The upper half of a steering gearbox on a boat's bow. Datum: the output tube's axis, and this part's joint face as z = 0; x points forward.

- The lower case is 195 x 99 mm in plan, from x -135 to 60, with a gasket between. Four M5 screws come from below at (-126.5, ±29) and (51.5, ±24); two 5 mm dowels stand at (26, ±43.5).
- Hold a bushing, 39 mm outside with a 14 mm sleeve and a 47 mm flange, on the tube's journal at z 25 to 45, and a 35 x 2.5 O-ring above it. Side load: 2.6 kN at z 34, from any side, as the thrust turns with the steering.
- Steady three 5 mm gear pins at (-46.4, 15.1), (-62.4, -12.6) and (-94.1, -17.1), ending at z 34, 31 and 24; up to 1 kN. Gears turn below z 19.
- Clear a 36 mm motor at (-103.6, 10.7), up to z 40. A collar turns above z 48.
- An 11 mm spring presses on the front at z 8.
- Stowed, the rear face lands on a flat floor. A 5 mm lead enters near there and must not be pinched.
- Salt spray; 20,000 a year.

A stiff, tight box with accurate bores at this volume suits die casting in A380, with the joint, bushing seat and pin holes machined. Walls are 4 mm. Bare A380 pits in salt spray, so the outside is painted.

The 2.6 kN at the bushing goes into a 49 mm boss under the roof, then through the walls to the dowels. These stand 26 mm ahead of the tube's axis, so the load also twists the cover: from the worst side one dowel takes 1.75 kN, or 89 MPa in shear, which hardened steel bears easily. Above the bushing the bore runs on for the O-ring and ends in a 36 mm lip.

Each gear pin ends in a post 11 mm across at its tip, reaching down to just above the gears. Ribs of 2.6 mm tie the posts to each other, to the side walls and to the bushing's boss, so that tooth load doesn't spread the pins.

The lead enters at the floor of a hollow in the rear edge, 27 mm above the joint, so it lies inside the outline when the rear face is down. Two 5 mm ribs at y ±41 fill out the rounded corners and take the landing. A shallow round pocket seats the spring.

CAD program (CadQuery, mm):

```python
"""Steering cover. Heights count from the boat's deck: the joint face lies at z = 67.8."""

import math
import cadquery as cq

DRAFT = 1
GROMMET_HOLE = 8
GROMMET_D = 12
GROMMET_PANEL = 1.5
HOUSING_REAR, HOUSING_FRONT, HOUSING_HALF, HOUSING_CORNER = -135, 60, 49.5, 12
HOUSING_TOP = 115
HOUSING_WALL = 4
HOUSING_EDGE = 9
HOUSING_SPLIT = 67
CAST_DRAFT = 1.5
GASKET_GAP = 0.8
HOUSING_SCREWS = [(x, side * y) for x, y in ((HOUSING_REAR + 8.5, 29), (HOUSING_FRONT - 8.5, 24)) for side in (1, -1)]
COVER_BOSS = 8.6
DOWEL_BOSS = 9
HOUSING_THREAD = 12
HOUSING_DOWELS = [(26, side * (HOUSING_HALF - 6)) for side in (1, -1)]
DOWEL_L = 16
HOUSING_GROMMET, LEAD_BAY_R, LEAD_BAY_FLOOR = (-123, -16), 9.5, 95
BUMPER_Y, BUMPER_WIDTH = 41, 5
BUSH_SEAT = 39
BUSH_LENGTH = 14
BUSH_FLANGE = 47
BUSH_WALL = 2
SEAT_LENGTH = 20
GLAND = 3.4
LIP_BORE = 36
STAGES = [(1.25, 66, 12, 162), (1, 52, 12, 240), (1, 52, 12, 188), (0.7, 72, 12, 109)]
GEAR_PIN_D = 5
GEAR_PIN_L = 60
COVER_POST = 11
POST_CORE = 4.6
POST_RIB = 2.6
POST_RIB_FOOT = 91
GEAR_POSTS = [(49.5, 87), (46.5, 87), (39.5, 87)]  # where the case's and the cover's bosses end
GEAR_PIN_DEPTH = 7.5
DEPLOY_SPRING_H = 76
DEPLOY_SPRING_D = 11
DEPLOY_SPRING_X = (58.3, 102)
SIDES = (1, -1)


def tan(degrees):
    return math.tan(math.radians(degrees))


def polar(radius, degrees, about=(0, 0)):
    return about[0] + radius * math.cos(math.radians(degrees)), about[1] + radius * math.sin(math.radians(degrees))


def drafted(length, width, start, end, draft=DRAFT, radius=0):
    """A block about the z axis, from one height to another, narrowing by the draft as it goes."""
    by = (end - start) * tan(draft)
    foot = cq.Sketch().rect(length, width)
    head = cq.Sketch().rect(length - 2 * by, width - 2 * by)
    if radius:
        foot = foot.vertices().fillet(radius)
        head = head.vertices().fillet(radius - by)
    return (
        cq.Workplane("XY", origin=(0, 0, start))
        .placeSketch(foot, head.moved(cq.Location(cq.Vector(0, 0, end - start))))
        .loft(ruled=True)
    )


def peg(d, start, end, draft=0, at=(0, 0)):
    """A boss or hole that is d across at its start and narrows by the draft toward its end."""
    length = abs(end - start)
    foot, way = cq.Vector(*at, start), cq.Vector(0, 0, math.copysign(1, end - start))
    if draft:
        return cq.Solid.makeCone(d / 2, d / 2 - length * tan(draft), length, foot, way)
    return cq.Solid.makeCylinder(d / 2, length, foot, way)


def sink(d, size, face, at=(0, 0)):
    """The 45 degree lead-in of a hole that runs up from a face."""
    return peg(d + 2 * size, face, face + size, 45, at)


def rib(a, b, thick, start, end, draft=-DRAFT):
    """A wall from one point to another."""
    angle = math.degrees(math.atan2(b[1] - a[1], b[0] - a[0]))
    return (
        drafted(math.dist(a, b), thick, start, end, draft)
        .rotate((0, 0, 0), (0, 0, 1), angle)
        .translate(((a[0] + b[0]) / 2, (a[1] + b[1]) / 2, 0))
    )


COVER_FOOT = HOUSING_SPLIT + GASKET_GAP
GEAR_AXES = [(0, 0)]
for module, wheel, pinion, angle in STAGES:
    GEAR_AXES.append(polar(module * (wheel + pinion) / 2, angle, GEAR_AXES[-1]))
GEAR_PIN_FEET = [low - GEAR_PIN_DEPTH for low, _ in GEAR_POSTS]


def housing_half(wall=0):
    """The cover's outer body, or the room inside, from its joint face on."""
    plan = (
        cq.Sketch()
        .rect(HOUSING_FRONT - HOUSING_REAR - 2 * wall, 2 * (HOUSING_HALF - wall))
        .vertices()
        .fillet(HOUSING_CORNER - wall)
    )
    return (
        cq.Workplane("XY", origin=((HOUSING_REAR + HOUSING_FRONT) / 2, 0, COVER_FOOT))
        .placeSketch(plan)
        .extrude(HOUSING_TOP - COVER_FOOT - wall, taper=CAST_DRAFT)
        .faces(">Z")
        .edges()
        .fillet(max(HOUSING_EDGE - wall, 1.5))
    )


def wall_bosses(width, start, end):
    """For the screws, in the end walls, and for the dowels, in the sides; each runs into the wall behind it."""
    screw = drafted(2 * width, width, start, end, -0.6, width / 2 - 0.5)
    dowel = drafted(DOWEL_BOSS, 2 * DOWEL_BOSS, start, end, -0.6, DOWEL_BOSS / 3)
    bosses = [screw.translate((x + math.copysign(width / 2, x), y, 0)) for x, y in HOUSING_SCREWS]
    bosses += [dowel.translate((x, y + math.copysign(DOWEL_BOSS / 2, y), 0)) for x, y in HOUSING_DOWELS]
    return bosses


def gear_post(d, tip, root, radius, at):
    """Its root is filleted."""
    r = d / 2 + (root - tip) * tan(CAST_DRAFT)
    reach = radius / tan((90 + CAST_DRAFT) / 2)
    back = polar(reach, 270 - CAST_DRAFT, (r, root))
    return (
        cq.Workplane("XZ")
        .moveTo(0, tip)
        .lineTo(d / 2, tip)
        .lineTo(*back)
        .tangentArcPoint((r + reach, root), relative=False)
        .lineTo(r + radius, root)
        .lineTo(r + radius, root + 1)
        .lineTo(0, root + 1)
        .close()
        .revolve(360, (0, 0, 0), (0, 1, 0))
        .translate((*at, 0))
    )


def beside_last_mesh(reach):
    """A point on the line along which the last mesh pushes its gear pin."""
    return polar(reach, STAGES[0][3] - 90, GEAR_AXES[1])


# (point, mouth, bottom)
COVER_PINS = [
    *((at, high, foot + GEAR_PIN_L + 1) for at, (_, high), foot in zip(GEAR_AXES[1:], GEAR_POSTS, GEAR_PIN_FEET)),
    *((at, COVER_FOOT, COVER_FOOT + DOWEL_L / 2 + 1) for at in HOUSING_DOWELS),
]
COVER_LEAD = 0.9


def spring_pocket(depth=4):
    r = (DEPLOY_SPRING_D + 0.6) / 2
    return cq.Solid.makeCone(
        r, r + depth * tan(5), depth, cq.Vector(DEPLOY_SPRING_X[0], 0, DEPLOY_SPRING_H), cq.Vector(1, 0, 0)
    )


def lead_bay(wall=0):
    """The steering lead goes in at the floor of this hollow in the cover's rear edge."""
    (x, y), r = HOUSING_GROMMET, LEAD_BAY_R + wall
    rear, front = HOUSING_REAR - 2 * r, x + r
    return drafted(
        front - rear, 2 * r, LEAD_BAY_FLOOR - wall, HOUSING_TOP + 1, -CAST_DRAFT, r - 0.5
    ).translate(((rear + front) / 2, y, 0))


def post_ribs():
    """They tie the posts of the gear pins to one another, to the side walls and to the bushing's boss."""
    _, last, middle, first, _ = GEAR_AXES
    runs = [(last, beside_last_mesh(40)), (last, middle), (middle, polar(45, STAGES[1][3], middle)), (middle, first)]
    return [
        *(rib(a, b, POST_RIB, POST_RIB_FOOT, HOUSING_TOP) for a, b in runs),
        rib(last, polar(BUSH_FLANGE / 2, STAGES[0][3]), POST_RIB, HOUSING_TOP - SEAT_LENGTH + 1, HOUSING_TOP),
    ]


roof = HOUSING_TOP - HOUSING_WALL
seat = HOUSING_TOP - SEAT_LENGTH

inside = lead_bay(HOUSING_WALL)
for piece in [*wall_bosses(COVER_BOSS, COVER_FOOT, HOUSING_TOP), *post_ribs()]:
    inside = inside.union(piece)
inside = inside.intersect(housing_half(HOUSING_WALL / 2))

cover = housing_half()
for side in SIDES:  # they land on the flat floor when stowed
    cover = cover.union(
        rib(
            (HOUSING_REAR, side * BUMPER_Y),
            (HOUSING_REAR + HOUSING_CORNER, side * BUMPER_Y),
            BUMPER_WIDTH,
            COVER_FOOT,
            HOUSING_TOP - 3,
            0.6,
        )
    )
cover = cover.cut(housing_half(HOUSING_WALL)).union(inside)
cover = cover.union(cq.Workplane(obj=peg(BUSH_FLANGE + 2, seat, roof + 1, -2)))

for at, (_, high) in zip(GEAR_AXES[1:], GEAR_POSTS):
    cover = cover.union(gear_post(COVER_POST, high, roof, 3, at))
for at, (_, high) in zip(GEAR_AXES[1:], GEAR_POSTS):
    cover = cover.cut(peg(POST_CORE, high - 1, roof, 0.8, at))

cover = cover.cut(peg(LIP_BORE, HOUSING_TOP, seat, -DRAFT)).cut(spring_pocket()).cut(lead_bay())
cover = cover.cut(peg(GROMMET_HOLE, LEAD_BAY_FLOOR, LEAD_BAY_FLOOR - HOUSING_WALL, 0, HOUSING_GROMMET))
cover = cover.cut(
    peg(GROMMET_D - 1, LEAD_BAY_FLOOR - GROMMET_PANEL, LEAD_BAY_FLOOR - HOUSING_WALL, -3, HOUSING_GROMMET)
)

# The bushing's seat: its chamfer clears the bend of the bushing's flange.
cover = cover.cut(peg(BUSH_SEAT, seat, seat + BUSH_LENGTH + GLAND)).cut(sink(BUSH_SEAT, BUSH_WALL, seat))

for at, mouth, bottom in COVER_PINS:
    cover = cover.cut(peg(GEAR_PIN_D + 0.05, mouth, bottom, 0, at))
    cover = cover.cut(sink(GEAR_PIN_D + 0.05, COVER_LEAD, mouth, at))
for at in HOUSING_SCREWS:
    cover = cover.cut(peg(5, COVER_FOOT, COVER_FOOT + HOUSING_THREAD + 3, 0, at))

result = cover
```
